- Job: join the top of a manipulator's fixed column to the slewing unit above, so that the two can be parted for installation.
- Datum: centre of the column tube's top end face.
- Below: steel tube, 180 outside, 8 wall, square cut. The part sits on its end.
- Above: a matching flange, 14.5 thick, which will copy this part's hole pattern.
- Through the middle: the slewing unit's round housing, 162 diameter, hangs down into the tube and must be centred here.
- Load: 8.7 kN m bending from any direction, 4.4 kN weight.
- Spanner access is from outside the tube only.
- Indoors, dusty.
- 60 a year.

Bending from any side calls for an even bolt circle. Eight M12 on 228 mm load the worst bolt with 4 x 8,700 / (8 x 0.228) = 19 kN. The circle stands 24 mm outside the tube, which leaves about 14 mm between a nut's corners and the tube for the weld and a socket.

That 24 mm lever bends the plate at the tube wall. Each bolt has about 71 mm of circumference there, so 15 mm thickness gives 19,100 x 24 / (71 x 15² / 6) = 172 MPa, about half the yield of S355.

The bore is 162.3, so the housing is centred within 0.15 mm a side. The outside is 260, leaving 9 mm of steel beyond the 13.5 mm holes. It is a flat ring, so it is laser cut from plate with the bore 4 mm small, drilled in a jig and welded to the tube. Laser cutting can stray by some 0.3 mm in plate this thick, and the weld draws the ring in, which together could use up the housing's whole clearance. So the bore is machined to 162.3 after welding.

The part in build123d (millimetres):

```python
"""Column flange."""

import math
from build123d import *

WELD_GAP = 0.3
CLEAR = {3: 3.4, 4: 4.5, 5: 5.5, 6: 6.6, 8: 9, 10: 11, 12: 13.5, 16: 17.5, 20: 22}
FLANGE_D = 260
FLANGE_T = 15
FLANGE_PCD = 228
FLANGE_BOLTS = 8
SLEW_SPIGOT = 162
CUT = Mode.SUBTRACT


def polar(radius, angle):
    return radius * math.cos(math.radians(angle)), radius * math.sin(math.radians(angle))


def ring_of(pcd, count, start=0):
    return [polar(pcd / 2, start + 360 * k / count) for k in range(count)]


def holes(d, *points):
    with Locations(*points):
        Circle(d / 2, mode=CUT)


thickness = FLANGE_T

with BuildPart() as flange:
    with BuildSketch():
        Circle(FLANGE_D / 2)
        holes(SLEW_SPIGOT + WELD_GAP, (0, 0))
        holes(CLEAR[12], *ring_of(FLANGE_PCD, FLANGE_BOLTS))
    extrude(amount=thickness)

result = flange.part
```
